A servo reads its output angle with a potentiometer under the output gear. This small coupling makes the potentiometer's shaft follow the gear. Any play in it shows up as an unsteady centre, so there must be none.

Take the ceiling of the pocket in the gear as z 0, looking down.

- The pocket is 5.14 x 3.34 mm with 0.77 mm corner radii, and 2.1 mm deep.
- A fixed boss lies 2.5 mm below the ceiling.
- The potentiometer's blade comes up on the same axis: 1.5 mm thick, 3.0 mm wide, its tip 0.2 mm below the ceiling.

The gear, with the coupling already in it, is lowered over the blade without a view of it. The only torque is the potentiometer's friction, over 95° each way. There is grease nearby. Allow for 10,000 a year, and for slight misalignment along the blade's width.

Zero play means a tight fit on both neighbours, so the material has to yield a little without cracking or creeping loose. Acetal does that, resists grease and moulds cleanly at this size.

The block is 5.2 x 3.4 mm, 0.06 mm larger than the pocket each way. Its height of 2.1 mm fills the pocket and leaves 0.4 mm over the fixed boss. The upper edge has a 0.2 mm chamfer, so it starts squarely.

The slot is moulded 1.46 mm wide, 0.04 mm under the 1.5 mm blade. The pocket's squeeze closes the slot by up to 0.06 mm more, so in place it grips the blade by up to 0.10 mm. Lengthwise it is 3.4 mm, 0.2 mm clear at each end of the blade. There the blade can find its own place, and that freedom adds no angular play. A 0.3 mm chamfer round the slot's mouth guides the blade in during blind assembly. The walls beside the slot are 0.97 mm thick. Between blade and pocket each gives up to 0.05 mm, about 5%, which acetal takes without cracking. The potentiometer's shaft bears the push of assembly, so measure that push on the first mouldings against the maker's limit. If it is over, widen the slot to 1.50 mm, which still grips by up to 0.06 mm.

CAD program (FreeCAD, mm):

```python
"""Sensor driver. Origin: the middle of its underside. The slot grips the blade's flats, and leaves it room lengthwise."""

import FreeCAD as App
import Part
from FreeCAD import Vector

EDGE = 0.1  # half the upper edge's chamfer, and half the radius of the slot's corners
DRIVER_L, DRIVER_W, DRIVER_H, DRIVER_R, SLOT_L = 5.2, 3.4, 2.1, 0.8, 3.4
BLADE_GRIP = 0.04
LEAD_IN = 0.3
POT_BLADE_T = 1.5
TOL = 1e-4


def slab(length, width, radius, height):
    box = Part.makeBox(length, width, height, Vector(-length / 2, -width / 2, 0))
    uprights = [e for e in box.Edges if abs(e.CenterOfMass.z - height / 2) < TOL]
    return box.makeFillet(radius, uprights)


slot_w = POT_BLADE_T - BLADE_GRIP
driver = slab(DRIVER_L, DRIVER_W, DRIVER_R, DRIVER_H)
driver = driver.makeChamfer(2 * EDGE, [e for e in driver.Edges if e.CenterOfMass.z > DRIVER_H - TOL])
driver = driver.cut(slab(SLOT_L, slot_w, 2 * EDGE, DRIVER_H))

# the lead-in, around the slot's lower rim
rim = [
    e
    for e in driver.Edges
    if abs(e.CenterOfMass.z) < TOL
    and abs(e.CenterOfMass.x) < SLOT_L / 2 + TOL
    and abs(e.CenterOfMass.y) < slot_w / 2 + TOL
]
driver = driver.makeChamfer(LEAD_IN, rim)

result = driver
Part.show(result)
```
